Housing of a belt-driven pinion unit that swings on its mounting plate to keep the pinion in a rack. Datum: pinion axis on the plate's face; x toward the motor, z out.

- Lower shaft bearing: 25 x 47 x 12, outer face at z = 2, peak load 4.3 kN. The upper one sits in a 15 mm lid.
- Large pulley: 196 mm in diameter, z 15.5 to 52. Motor pulley: 43 mm, at x = 156, adjustable ±4 mm.
- Shoulder screws, 12 x 70, hold lid, housing and 1.1 mm disc springs to the plate: a pivot with a 14 mm bush at (241, 0), and two at (-88, ±88), where it swings 1 mm.
- A spring pulls with 1130 N on an M8 screw at x = -60, z = 12.5, on either side, as units are built left and right.
- Belt tension must be measurable with the lid on.
- Wood dust. 120 a year.

Bearing seat, pivot bore and belt room must agree, so I mill them into 6061 plate in one holding. A casting would need the same cuts.

The height is what the shoulder screws leave: 70 - 15 - 1.1 = 53.9 mm. The floor is 14 mm thick. The 12 mm bearing sinks into it, over a 2 mm lip with a 40 mm hole.

The belt room has a radius of 101 mm round the large pulley, 3 mm clear, and 30 mm round the motor's, which leaves room for its adjustment. The outer wall beside the large pulley is 12 mm. The pivot's bush sits in a 14 mm bore; the other two screws get 14.5 mm holes, so the case can swing.

The case is symmetrical, with an M8 spring thread, 16 mm deep, on both flanks, so one part serves both hands. Four M6 screws and two 5 mm dowels place the lid. A threaded hole in one flank admits a belt gauge, and a screw shuts it against dust.

The part in CadQuery (millimetres):

```python
"""Drive case."""

import math
import cadquery as cq


def grid(xs, ys):
    return [(x, y) for x in xs for y in ys]


def pair(half, middle=0):
    return [middle - half, middle + half]


LEAD_IN = 0.5  # chamfer at the mouth of the bearing seat
BELT_PITCH = 5
MOTOR_TEETH = 24
WHEEL_TEETH = 120
DRIVE_BELT = 142
PULLEY_HUB, PULLEY_FLANGE, PULLEY_FACE, PULLEY_Z = 8, 1.5, 27, 15.5
BELT_Z = PULLEY_HUB + PULLEY_FLANGE + PULLEY_FACE / 2  # the belt's middle over a pulley's hub end


def belt_centres(large, small, teeth):
    """Distance between the axes of two pulleys under a belt of so many teeth."""
    r1, r2, centres = large * BELT_PITCH / math.tau, small * BELT_PITCH / math.tau, teeth * BELT_PITCH / 3
    for _ in range(30):
        lean = math.asin((r1 - r2) / centres)
        centres = (teeth * BELT_PITCH - math.pi * (r1 + r2) - 2 * lean * (r1 - r2)) / (2 * math.cos(lean))
    return round(centres, 2)


MOTOR_X = belt_centres(WHEEL_TEETH, MOTOR_TEETH, DRIVE_BELT)
SHOULDER_L, CASE_LID = 70, 15  # case and lid swing under the heads of three shoulder screws, with MoS2 grease under the case and under each disc spring
DISC_H = 1.1
PIVOT_BUSH = (12, 14, 15)
CASE_H, CASE_FLOOR, CASE_HALF, CASE_ROOM, CASE_NECK = SHOULDER_L - DISC_H - CASE_LID, 14, 113, 101, 30
GAUGE_HOLE = (100, CASE_HALF, PULLEY_Z + BELT_Z)  # a belt gauge goes in here; a screw shuts it
CASE_TAIL, CASE_TAIL_HALF, CASE_BREAK, CASE_CORNER = MOTOR_X + 100, 62, 130, 20
CASE_SCREWS, CASE_DOWELS = [*grid([-100], pair(55)), *grid([70], pair(92))], grid([0], pair(107))
PIVOT = (MOTOR_X + 85, 0)
SWING_BOLTS = grid([-88], pair(88))
SWING_HOLE = 14.5
LUG = (50, 20, 25)
LUG_X = -60
B6005 = (25, 47, 12, 32)
LIP_25 = 40


def case_outline():
    half = [(-CASE_HALF, CASE_HALF), (CASE_BREAK, CASE_HALF), (CASE_TAIL, CASE_TAIL_HALF)]
    return cq.Workplane("XY").polyline([(x, -y) for x, y in half] + half[::-1]).close()


def belt_outline(r1, r2, centres):
    """Two circles and the tangents between them."""
    lean = math.asin((r1 - r2) / centres)
    (x1, y1), (x2, y2) = [(x + r * math.sin(lean), r * math.cos(lean)) for x, r in ((0, r1), (centres, r2))]
    return (
        cq.Workplane("XY")
        .moveTo(x1, y1)
        .threePointArc((-r1, 0), (x1, -y1))
        .lineTo(x2, -y2)
        .threePointArc((centres + r2, 0), (x2, y2))
        .close()
    )


case = case_outline().extrude(CASE_H).edges("|Z").fillet(CASE_CORNER)
case = case.cut(belt_outline(CASE_ROOM, CASE_NECK, MOTOR_X).extrude(CASE_H).translate((0, 0, CASE_FLOOR)))

# bearing seat with its lead-in
case = (
    case.copyWorkplane(cq.Workplane("XY", origin=(0, 0, CASE_FLOOR)))
    .cboreHole(LIP_25, B6005[1], B6005[2])
    .edges(
        cq.selectors.BoxSelector(
            (-B6005[1], -B6005[1], CASE_FLOOR - 0.1), (B6005[1], B6005[1], CASE_FLOOR + 0.1), boundingbox=True
        )
    )
    .chamfer(LEAD_IN)
)

# a tapped hole has its thread's diameter
top = cq.Workplane("XY", origin=(0, 0, CASE_H))
case = case.copyWorkplane(top).pushPoints([PIVOT]).hole(PIVOT_BUSH[1])
case = case.copyWorkplane(top).pushPoints(SWING_BOLTS).hole(SWING_HOLE)
case = case.copyWorkplane(top).pushPoints(CASE_SCREWS).hole(6, 14)
case = case.copyWorkplane(top).pushPoints(CASE_DOWELS).hole(5, 10)
for side in ("<Y", ">Y"):
    case = case.faces(side).workplane(origin=(LUG_X, 0, LUG[2] / 2)).pushPoints([(0, 0)]).hole(8, 16)
case = case.faces(">Y").workplane(origin=GAUGE_HOLE).pushPoints([(0, 0)]).cboreHole(6.8, 8, 14, CASE_HALF)

result = case
```
